A sprung landing arm swings under an aircraft's belly; this part carries its pivot. Coordinates in mm from the pivot: aft, and up.

- Belly: a cylinder of 178 radius along the aircraft, its axis 194 up. M4 threads in it at 19 ahead, 19 aft and 105 aft, each 6 either side of the middle.
- Arm: 20 wide, on a bush 20.3 long. Its pivot bolt has a 6 × 25 shoulder, then an M5 thread.
- The arm swings 9°. Its heel, 4 to 13 ahead, and its shoulder, 108 to 116 aft, stop against this part at 8 up.
- A rubber block, 20 wide, is bonded on at the same height, between 60 and 100 aft.
- Landing: the rubber pushes up with 5.7 kN while the pivot pulls down with 3.1 kN.
- Grit and wet grass.
- Two per aircraft, four a year.

The stops and the rubber all meet the part 8 mm above the pivot, and the belly starts at 16 mm. So the body is a plate 8 mm thick in the middle, hollowed on its back to the belly's radius. It runs from 40 mm ahead of the pivot to 116 mm aft, far enough to back the rear stop.

Two ears reach down round the pivot, 20.5 mm apart, which gives the bush 0.2 mm of play. Each is 4.5 mm thick, so the bolt's 25 mm shoulder ends flush with the far ear's inner face. One hole is reamed to 6 mm, the other is 5.1 mm for the thread. Half of 3.1 kN on 4.5 × 5 mm is 69 MPa of bearing stress.

The six screws are countersunk, because the arm's rear stop closes partly over the last two heads. I mill the bracket from 7075-T6 from four sides and anodise it black against wear and wet.

The model, in FreeCAD:

```python
"""Gear bracket. A clevis for the wheel's arm or the skid; its back is hollowed to the belly."""

import math
import FreeCAD as App
import Part
from FreeCAD import Vector

SIDES = (1, -1)
POD_R = 178
PIVOT_Z = -194
BRACKET_Y = (-40, 116)
BRACKET_FACE = 8
BRACKET_SCREW = (6, 19)
FORK_GAP = 20.5
EAR_T = 4.5
BRACKET_TAIL_SCREW = 105  # two screws tie the bracket's tail to the belly
PIVOT_D = 6
Y = Vector(0, 1, 0)


def corners(x, y):
    """The two or four places at plus and minus x and y."""
    return sorted({(i * x, k * y) for i in (-1, 1) for k in (-1, 1)})


def outline(points, x):
    """A face parallel to YZ, at x, through (y, z) or (y, z, corner radius)."""
    places = [Vector(x, p[0], p[1]) for p in points]
    bends = []
    for i, p in enumerate(points):
        corner = places[i]
        if len(p) < 3:
            bends.append((corner,))
            continue
        r = p[2]
        u = (places[i - 1] - corner).normalize()
        v = (places[(i + 1) % len(places)] - corner).normalize()
        half = u.getAngle(v) / 2
        reach = r / math.tan(half)
        middle = corner + (u + v).normalize() * (r / math.sin(half) - r)
        bends.append((corner + u * reach, middle, corner + v * reach))
    edges = []
    for i, bend in enumerate(bends):
        edges.append(Part.LineSegment(bends[i - 1][-1], bend[0]).toShape())
        if len(bend) == 3:
            edges.append(Part.Arc(*bend).toShape())
    return Part.Face(Part.Wire(edges))


def bore(at, along, d, depth, countersink=0):
    """A drilled hole. A tapped one has the tap drill's d."""
    at, along = Vector(*at), Vector(*along)
    hole = Part.makeCylinder(d / 2, depth + 1, at - along, along)
    if countersink:
        hole = hole.fuse(Part.makeCone(countersink / 2, d / 2, (countersink - d) / 2, at, along))
    return hole


BRACKET_SCREW_X = [s * BRACKET_SCREW[0] for s in SIDES]
BRACKET_SCREWS = [*corners(*BRACKET_SCREW), *((x, BRACKET_TAIL_SCREW) for x in BRACKET_SCREW_X)]
BRACKET_W = FORK_GAP + 2 * EAR_T
BRACKET_BORES = [*(bore((x, y, BRACKET_FACE), (0, 0, 1), 4.5, 10, countersink=9) for x, y in BRACKET_SCREWS),
                 bore((-BRACKET_W / 2, 0, 0), (1, 0, 0), 5.1, EAR_T + 1),
                 bore((BRACKET_W / 2, 0, 0), (-1, 0, 0), PIVOT_D, EAR_T + 1)]


def bracket_side():
    (front, back), face = BRACKET_Y, BRACKET_FACE
    return outline([(front, face), (-11, face, 6.5), (-6, -7, 6), (6, -7, 6), (11, face, 6.5),
                    (back, face), (back, face + 9), (front, face + 9)], -BRACKET_W / 2)


(front, back), face = BRACKET_Y, BRACKET_FACE
part = bracket_side().extrude(Vector(BRACKET_W, 0, 0))
part = part.cut(Part.makeBox(FORK_GAP, back - front, 20, Vector(-FORK_GAP / 2, front, face - 20)))
part = part.cut(Part.makeCylinder(POD_R, back - front, Vector(0, front, -PIVOT_Z), Y))
part = part.removeSplitter()
for hole in BRACKET_BORES:
    part = part.cut(hole)

result = part.removeSplitter()
Part.show(result)
```
